A small air gripper hangs from the output shaft of a wrist. This piece closes the gripper's cylinder and joins it to the shaft.

Heights from the gripper body's top face:
- Body 22 x 40. Bore 16, widened to 19.2 for the top 2.4 to take an O-ring 16 x 2. M4 threads at two opposite corners, 6 and 15 from centre: the upper right and lower left, seen from above with the long side upright.
- The piston's tail must be stopped 3 below the face.
- Shaft 11.98 in diameter, on the bore's axis, ending 7 above the face. A 4 mm cross pin, 22 long, is pressed into it 13 above and lies across the body's 22 mm width.
- The wrist's underside is 23 above, and the gripper turns 90° beneath it.
- Air up to 0.69 MPa; wrist torque up to 1.08 N m; 2 kg held 165 below the face, with the shaft upright or level.

Make 600 a year.

Air acts on up to 19.2 mm, so it lifts the cap with 290 mm² x 0.69 = 200 N. Two M4 screws hold that easily. The cap is a 22 x 40 block like the body it closes, milled from 6061 in three set-ups and anodised.

It is 20 high, which leaves 3 mm under the wrist. The shaft's socket is 12 in diameter and 15 deep. The shaft fills 13 of that, a long enough hold when the arm lies level and the load tries to tip the gripper. The socket is blind, so the air stays below it and the joint needs no second seal. The cross pin's 4 mm hole goes right through, 7 below the top; the pin carries both torque and weight.

Underneath, a 15.9 mm spigot, 3 long, carries the O-ring and is the piston's end stop. The screw heads are sunk 8 deep so that they pass under the wrist.

The model, in CadQuery:

```python
"""Gripper cap, with the wrist's side up. The gripper body's top face is at z = -164; x runs across its width of 22, y along its 40."""

import cadquery as cq

CLEAR = {3: 3.4, 4: 4.5, 5: 5.5, 6: 6.6, 8: 9, 10: 11}
SINK = {4: 8, 5: 10, 6: 11, 8: 14}  # counterbores for socket heads
LEAD = 0.5  # lead-in chamfer
WRIST_BEARING = (12, 24, 6)
SPIGOT_D = 15.9
SPIGOT_L = 3
GRIP_W, GRIP_D, GRIP_Z, GRIP_CAP_Z, CROSS_PIN_Z = 22, 40, (-304, -164), -144, -151
GRIP_SCREWS = [(-6, -15), (6, 15)]


def make_gripper_cap():
    z0 = GRIP_Z[1]
    cross_pin = (
        cq.Workplane("YZ", origin=(0, 0, CROSS_PIN_Z))
        .circle(4 / 2)
        .extrude(GRIP_W / 2, both=True)
    )
    return (
        cq.Workplane("XY", origin=(0, 0, z0))
        .box(GRIP_W, GRIP_D, GRIP_CAP_Z - z0, centered=(True, True, False))
        .edges("|Z")
        .fillet(2)
        .faces("<Z")
        .workplane()
        .circle(SPIGOT_D / 2)
        .extrude(SPIGOT_L)
        .faces("<Z")
        .edges()
        .chamfer(LEAD)
        .faces(">Z")
        .workplane()
        .hole(WRIST_BEARING[0], 15)
        .faces(">Z")
        .edges("%CIRCLE")
        .edges(cq.selectors.RadiusNthSelector(-1))
        .chamfer(LEAD)
        .faces(">Z")
        .workplane()
        .pushPoints(GRIP_SCREWS)
        .cboreHole(CLEAR[4], SINK[4], 8)
        .cut(cross_pin)
    )


result = make_gripper_cap()
```
